A bag sealer welds film with a strip that is heated for 0.2 to 1.5 s at a time. Design the strip. Datum: middle of the jaw, on the surface that the strip lies on.

- It lies flat on an insulating tape that reaches 106 mm to each side.
- Each end goes into a crimp sleeve for ribbon 2 mm wide. The sleeves start 107.7 mm from the middle, slope down at 13.5° and take 5 mm of strip.
- Supply: 10 V from a transformer rated at 160 W for short pulses.
- Weld at least 1.5 mm wide.
- The cloth above bears 260 °C.
- A spring pulls the strip with about 5 N.
- It is a wear part and must be cheap. The product takes one, so 60,000 a year, plus spares.

The sleeves allow 2 mm of width, which also covers the 1.5 mm weld, so the thickness sets the power. Between the sleeves lie 216 mm of strip. In stainless 304, 0.15 mm thick, that is 0.72 × 0.216/0.30 = 0.52 Ω cold and about 0.6 Ω hot, so it draws 193 W at first and 167 W when hot. Both are above the rated 160 W, so the transformer's heating has to be tested. At 0.1 mm it would give only about 130 W even when cold, and at 0.2 mm about 257 W, too much for the transformer.

Nickel-chromium would oxidise less, but stainless costs less and lasts well enough below 260 °C. Whether the strip stays below that is open: its 0.5 g needs only about 60 J to reach 260 °C, and the longest pulse brings 167 × 1.5 = 250 J. The rest must flow off into the tape, the cloth and the film, so the strip's temperature has to be measured at the end of 1.5 s pulses in a warm jaw. If it passes 260 °C, the strip must be thinner. The spring's 5 N makes 5/0.30 = 17 MPa, which is little.

The strip is flat wire, cut to length, with no punching or welding. Just beyond the tape each end bends down by 13.5° with a 1 mm radius, so that it enters its sleeve straight.

CAD program (FreeCAD, mm):

```python
"""Heating element. The origin is in the middle of the jaw, 96.3 mm below the surface that the strip lies on."""

from math import atan2, cos, sin, tan

import FreeCAD as App
import Part
from FreeCAD import Vector

ANVIL_Z = 96
TAPE_L, TAPE_T = 212, 0.3
RIBBON_W = 2
RIBBON_T = 0.15
RIBBON_R = 1
EYE_T = 0.5
EYE_X = 119.5
EYE_NECK = 3.5
SLEEVE = (2.5, 8.5)
POST_Z = 93
POST_WASHER = 0.8
RIBBON_Z = ANVIL_Z + TAPE_T
EYE_Z = POST_Z + POST_WASHER

RIBBON_KNEE = TAPE_L / 2 + 0.3, RIBBON_Z + RIBBON_T / 2
EYE_SLOPE = atan2(RIBBON_KNEE[1] - EYE_Z - EYE_T / 2, EYE_X - EYE_NECK - RIBBON_KNEE[0])
RIBBON_END = (
    EYE_X - EYE_NECK - (SLEEVE[0] + 1) * cos(EYE_SLOPE),
    EYE_Z + EYE_T / 2 + (SLEEVE[0] + 1) * sin(EYE_SLOPE),
)

# The bends are drawn about their centres, with the inside radius below
MIDDLE_R = RIBBON_R + RIBBON_T / 2
OUTER_R = RIBBON_R + RIBBON_T
BEND_X = RIBBON_KNEE[0] - MIDDLE_R * tan(EYE_SLOPE / 2)
BEND_Z = RIBBON_KNEE[1] - MIDDLE_R


def bend(side, r, angle):
    """The point of a bend at radius r, turned by angle from the top; side is 1 or -1."""
    return Vector(side * (BEND_X + r * sin(angle)), -RIBBON_W / 2, BEND_Z + r * cos(angle))


def end(side, offset):
    """The point of a ribbon end at offset from the middle of the sheet."""
    return Vector(
        side * (RIBBON_END[0] + offset * sin(EYE_SLOPE)),
        -RIBBON_W / 2,
        RIBBON_END[1] + offset * cos(EYE_SLOPE),
    )


def line(a, b):
    return Part.LineSegment(a, b).toShape()


def bend_arc(side, r, start, stop):
    return Part.Arc(bend(side, r, start), bend(side, r, EYE_SLOPE / 2), bend(side, r, stop)).toShape()


outline = Part.Wire([
    line(bend(-1, OUTER_R, 0), bend(1, OUTER_R, 0)),
    bend_arc(1, OUTER_R, 0, EYE_SLOPE),
    line(bend(1, OUTER_R, EYE_SLOPE), end(1, RIBBON_T / 2)),
    line(end(1, RIBBON_T / 2), end(1, -RIBBON_T / 2)),
    line(end(1, -RIBBON_T / 2), bend(1, RIBBON_R, EYE_SLOPE)),
    bend_arc(1, RIBBON_R, EYE_SLOPE, 0),
    line(bend(1, RIBBON_R, 0), bend(-1, RIBBON_R, 0)),
    bend_arc(-1, RIBBON_R, 0, EYE_SLOPE),
    line(bend(-1, RIBBON_R, EYE_SLOPE), end(-1, -RIBBON_T / 2)),
    line(end(-1, -RIBBON_T / 2), end(-1, RIBBON_T / 2)),
    line(end(-1, RIBBON_T / 2), bend(-1, OUTER_R, EYE_SLOPE)),
    bend_arc(-1, OUTER_R, EYE_SLOPE, 0),
])
element = Part.Face(outline).extrude(Vector(0, RIBBON_W, 0))

result = element
Part.show(result)
```
